Cover the electronics of a six-armed spray drone against rain, sun and chemical mist; 2,000 a year. Heights are from the arms' plane, plan sizes from the body's centre.

The lower shell's rim is a hexagon with walls at 172 mm, and a raised face 82 mm wide at 181 mm for each arm, the first on the x axis. A rubber strip 1.6 mm thick lies between the rims, centred on the plane. Rubber boots round the arms need openings 65 mm wide that reach 19.5 mm up, with a flat top 38 mm wide and elliptic sides. M3 screws come up through posts that end at 10 mm, at (0, ±162) and (±123, ±111).

Inside, leave 40 mm over a circle of 120 mm above the controller's shelf, which is at 22 mm. Stay below 100 mm. Our moulds should open without slides.

Sun and spray decide the material: ASA keeps its strength outdoors. It is injection-moulded with a 2 mm wall.

The rim follows the shell's outline and starts 0.8 mm above the plane, half of the strip. The walls lean in by nearly 2 degrees and the outside narrows upward. The six arches open at the rim, so a plain two-part mould forms them too.

A hump rises from the sloping shoulder to 68 mm and gives the controller its 40 mm. Its top is crowned to a radius of 1,100 mm, so that rinsing water runs off. The hump also has four ribs in front and a raised facet on each flank.

Six bosses come down to the posts at 10 mm. Each has a 4 mm seat for a brass M3 insert, as the canopy comes off for service, and a thin rib ties it to the nearest wall.

CAD program (FreeCAD, mm):

```python
"""Canopy."""

import math
import FreeCAD as App
import Part
from FreeCAD import Vector

ARM_ANGLES = range(0, 360, 60)
SHELL_WALL = 2
SHELL_R = 172  # to the walls between the arms
PAD_R, PAD_W, PAD_FOOT_W = 181, 82, 89  # the raised faces that the arms pass through
SEAM = 1.6
CANOPY_SIDE = [(0, SEAM / 2), (0.9, 28), (3.5, 31), (32, 41)]  # (inset, z)
HUMP = [  # z, front y, front corner, widest place, rear corner, rear y
    (29, -168, (80, -149), (164, -8), (84, 136), 162),
    (45, -160, (83, -141), (131, -10), (78, 112), 134),
    (72, -146, (84, -128), (98, -14), (63, 70), 86),
]
CHEEK = [(86, -144, 33), (112, -137, 31), (168, -39, 31), (173, 8, 31), (147, -40, 42), (108, -112, 42), (78, -108, 47), (112, -4, 47)]  # corners of the raised facet on the right flank
CHEEK_OUTLINE = (0, 1, 2, 3, 7, 6)  # corners around its plan
CHEEK_TOP = [(6, 4, 7), (6, 5, 4), (7, 4, 3), (4, 2, 3), (1, 2, 5), (5, 2, 4), (6, 0, 5), (0, 1, 5)]  # corners of its upper faces
CROWN_Z, CROWN_Y, CROWN_R = 68, -20, 1100
VISOR_RIBS = [(-68, -153.5), (-18, -165.5), (18, -165.5), (68, -153.5)]
POSTS = [(0, -162), (0, 162), *[(sx * 123, sy * 111) for sx in (1, -1) for sy in (1, -1)]]  # canopy screws
POST_Z = 10  # where the canopy's bosses stand on the shell's posts
BOOT_GROOVE = 2.5
BOOT_FROM = 175.5
BOOT_TO = 185
PLATE_GAP = 34
ARM_ROOT = (100, 30, PLATE_GAP / 2, 19)


def sin(degrees):
    return math.sin(math.radians(degrees))


def cos(degrees):
    return math.cos(math.radians(degrees))


def turned(x, y, angle):
    return x * cos(angle) - y * sin(angle), x * sin(angle) + y * cos(angle)


def polygon(points):
    return Part.makePolygon(points + points[:1])


def shell_outline(z, inset, wall=0.0):
    """The body's plan: a hexagon with a raised face for each arm."""
    foot = (SHELL_R - PAD_FOOT_W / 2 * sin(30)) / cos(30)
    pad = [(foot, -PAD_FOOT_W / 2), (PAD_R, -PAD_W / 2), (PAD_R, PAD_W / 2), (foot, PAD_FOOT_W / 2)]
    size = 1 - inset / SHELL_R
    points = [Vector(*turned(x * size, y * size, a), z) for a in ARM_ANGLES for x, y in pad]
    corners = []
    for before, point, after in zip(points[-1:] + points[:-1], points, points[1:] + points[:1]):
        n1 = (point - before).normalize().cross(Vector(0, 0, 1))
        n2 = (after - point).normalize().cross(Vector(0, 0, 1))
        corners.append(point - (n1 + n2) * (wall / (1 + n1.dot(n2))))
    return polygon(corners)


def shell_body(side, wall=0.0):
    """The solid under a side line of (inset, z); with wall, the room inside it."""
    slopes = [math.atan2(b[0] - a[0], b[1] - a[1]) for a, b in zip(side, side[1:])] + [math.pi / 2]
    sections = [shell_outline(side[0][1] - (1 if wall else 0), 0, wall)]
    for (inset, z), a, b in zip(side[1:], slopes, slopes[1:]):
        mitre = wall / math.cos((b - a) / 2)
        sections.append(shell_outline(z - mitre * math.sin((a + b) / 2), inset, mitre * math.cos((a + b) / 2)))
    return Part.makeLoft(sections, True, True)


def hump_outline(row, wall):
    z, front, (fx, fy), (sx, sy), (rx, ry), rear = row
    fx, fy, sx, rx, ry = fx - 0.7 * wall, fy + wall, sx - wall, rx - 0.6 * wall, ry - 0.9 * wall
    arcs = [
        ((-fx, fy), (0, front + wall), (fx, fy)),
        ((fx, fy), (sx, sy), (rx, ry)),
        ((rx, ry), (0, rear - wall), (-rx, ry)),
        ((-rx, ry), (-sx, sy), (-fx, fy)),
    ]
    return Part.Wire([Part.Arc(*[Vector(x, y, z - 0.45 * wall) for x, y in arc]).toShape() for arc in arcs])


def cheek_body(wall=0.0):
    """The right cheek; with wall, the room inside it."""
    top = [Vector(x, y, z) for x, y, z in CHEEK]
    foot = [Vector(x, y, POST_Z) for x, y, z in CHEEK]
    loops = [[top[i] for i in corners] for corners in CHEEK_TOP]
    loops.append([foot[i] for i in reversed(CHEEK_OUTLINE)])
    for i, j in zip(CHEEK_OUTLINE, CHEEK_OUTLINE[1:] + CHEEK_OUTLINE[:1]):
        loops.append([foot[i], foot[j], top[j], top[i]])
    cheek = Part.makeSolid(Part.Shell([Part.Face(polygon(loop)) for loop in loops]))
    if wall:
        # take a layer as thick as the wall off every face
        for face in cheek.Faces:
            layer = Part.makeBox(800, 800, 2 * wall, Vector(-400, -400, -wall))
            layer.Placement = App.Placement(face.CenterOfMass, App.Rotation(Vector(0, 0, 1), face.normalAt(0, 0)))
            cheek = cheek.cut(layer)
    return cheek


def canopy_body(wall=0.0):
    """The canopy as a solid: walls and shoulder, and the crowned hump with its visor and cheeks."""
    hump = Part.makeLoft([hump_outline(row, wall) for row in HUMP], True, False, False, 8)
    crown = Part.makeSphere(CROWN_R - wall)
    # poles to the sides, seam below
    crown.Placement = App.Placement(Vector(0, CROWN_Y, CROWN_Z - CROWN_R), App.Rotation(Vector(0, 1, 0), 90))
    body = hump.common(crown).fuse(shell_body(CANOPY_SIDE, wall)).removeSplitter()
    cheek = cheek_body(wall)
    for part in (cheek, cheek.mirror(Vector(0, 0, 0), Vector(1, 0, 0))):
        body = body.fuse(part).removeSplitter()
    return body


def arm_section(r, half_w, half_h, flat, grow=0.0):
    """A section of the inner arm: flat above and below, with elliptic sides."""
    w, h = half_w - flat + grow, half_h + grow
    edges = []
    for side in (1, -1):
        centre = Vector(r, side * flat, 0)
        ellipse = Part.Ellipse(centre + Vector(0, 0, side * h), centre + Vector(0, side * w, 0), centre)
        edges.append(ellipse.toShape(0, math.pi))
        edges.append(Part.makeLine(Vector(r, side * flat, -side * h), Vector(r, -side * flat, -side * h)))
    return Part.Face(Part.Wire(edges))


def arm_openings():
    """What the six boots take out of canopy and shell."""
    opening = arm_section(BOOT_FROM, *ARM_ROOT[1:], BOOT_GROOVE).extrude(Vector(BOOT_TO - BOOT_FROM, 0, 0))
    return [opening.rotated(Vector(0, 0, 0), Vector(0, 0, 1), a) for a in ARM_ANGLES]


def post_angle(x, y):
    """The way from a canopy screw to the wall beside it."""
    return 30 + 60 * round((math.degrees(math.atan2(y, x)) - 30) / 60)


def canopy_bosses():
    room = canopy_body(SHELL_WALL / 2)
    rib = Part.Face(polygon([Vector(0, -0.6, 2), Vector(0, 0.6, 2), Vector(0, 1.05, 50), Vector(0, -1.05, 50)]))
    rib = rib.extrude(Vector(11, 0, 0))  # rib to the wall
    post = Part.makeCone(4, 4.7, 50).fuse(rib)
    bosses = []
    for x, y in POSTS:
        foot = Vector(x, y, POST_Z)
        place = App.Placement(foot, App.Rotation(Vector(0, 0, 1), post_angle(x, y)))
        boss = post.transformed(place.toMatrix()).common(room)
        boss = boss.cut(Part.makeCylinder(2, 7, foot))  # seat of an M3 insert
        boss = boss.cut(Part.makeCone(1.95, 1.3, 50, foot))
        bosses.append(boss)
    return bosses


def make_canopy():
    canopy = canopy_body()
    for x, y in VISOR_RIBS:
        low = Part.Wire(Part.makeCircle(2.8, Vector(x, y, 31)))
        high = Part.Wire(Part.makeCircle(1.8, Vector(x * 1.01, y + 12.6, 56)))
        canopy = canopy.fuse(Part.makeLoft([low, high], True))
    canopy = canopy.removeSplitter().cut(canopy_body(SHELL_WALL))
    for boss in canopy_bosses():
        canopy = canopy.fuse(boss)
    canopy = canopy.removeSplitter()
    for opening in arm_openings():
        canopy = canopy.cut(opening)
    return canopy.removeSplitter()


result = make_canopy()
Part.show(result)
```
